Two bolts stop an actuator's pinion at both ends of a quarter turn, and trim each by 5 degrees. Design the piece that meets them.

Datum: the pinion's vertical axis, and the 43 mm shoulder that carries the piece. Above the shoulder is a 35.8 mm square, 12 mm high, with corners turned to 43 mm. When shut, two of its sides face front and back. A fixed bush lies 0.5 mm above the square.

The bolts come from the front, 24.5 mm left and right of the axis and 8.5 mm up. Their flat tips, 10.8 mm across, end 24 mm before the axis. Anticlockwise from above opens. Shut rests on the right bolt, open on the left, with up to 251 N m.

All this lies in a level 120 mm bore, left to right, its axis 35.5 mm below the shoulder. For assembly, with the bolts out, it must turn to 135 degrees from shut. 800 a year.

With an end trimmed 5 degrees short, the bolt tip's inner edge bears about 17 mm from the axis: 251 / 0.017 = 15 kN. That calls for hard, flat faces.

The cam has two flats at right angles, each 24 mm from the axis, so the bolts stop it 90 degrees apart. Each flat runs out to 30 mm, because the bolt's tip reaches 29.9. 

The toes at the flats' ends stand 39.6 mm out. At the cam's top face the bore is only 36.7 mm wide to either side, so a plain toe would strike it on the way to 135 degrees. A 45 degree bevel from a 35 mm radius leaves 1 mm clear. Both faces have it, and the outline is symmetrical, so the cam fits either way up.

The 36 mm square hole has 6.5 mm corners, which clear the pinion's.

It is milled from C45 flat bar, hardened to 40 HRC against denting, and blackened.

The part in CadQuery (millimetres):

```python
"""Stop cam."""

import cadquery as cq

CAM_T = 12
CAM_R = 33
CAM_FACE = 24
CAM_SQUARE = 36
CAM_CORNER = 6.5
CAM_HEEL = 14
CAM_TOE = 3
CAM_BEVEL_R = 35  # the toes are bevelled from here, and clear the bore when the pinion is turned on to take the racks


def turned(points):
    """Round piece about Z from the (radius, height) points of its half section."""
    return cq.Workplane("XZ").polyline(points).close().revolve(360, (0, 0, 0), (0, 1, 0))


lobe = (
    cq.Workplane("XY")
    .box(CAM_FACE + CAM_R, CAM_FACE + CAM_R, CAM_T, centered=False)
    .translate((-CAM_FACE, -CAM_FACE, 0))
    .edges("<X and <Y").fillet(CAM_HEEL)
    .edges(">X and <Y").fillet(CAM_TOE)
    .edges("<X and >Y").fillet(CAM_TOE)
    .edges(">X and >Y").fillet(CAM_R)
)
square = (
    cq.Workplane("XY")
    .rect(CAM_SQUARE, CAM_SQUARE)
    .extrude(CAM_T)
    .edges("|Z").fillet(CAM_CORNER)
)
bevel = turned([(0, 0), (CAM_BEVEL_R, 0), (CAM_BEVEL_R + CAM_T / 2, CAM_T / 2), (CAM_BEVEL_R, CAM_T), (0, CAM_T)])
cam = lobe.cut(square).intersect(bevel)

result = cam
```
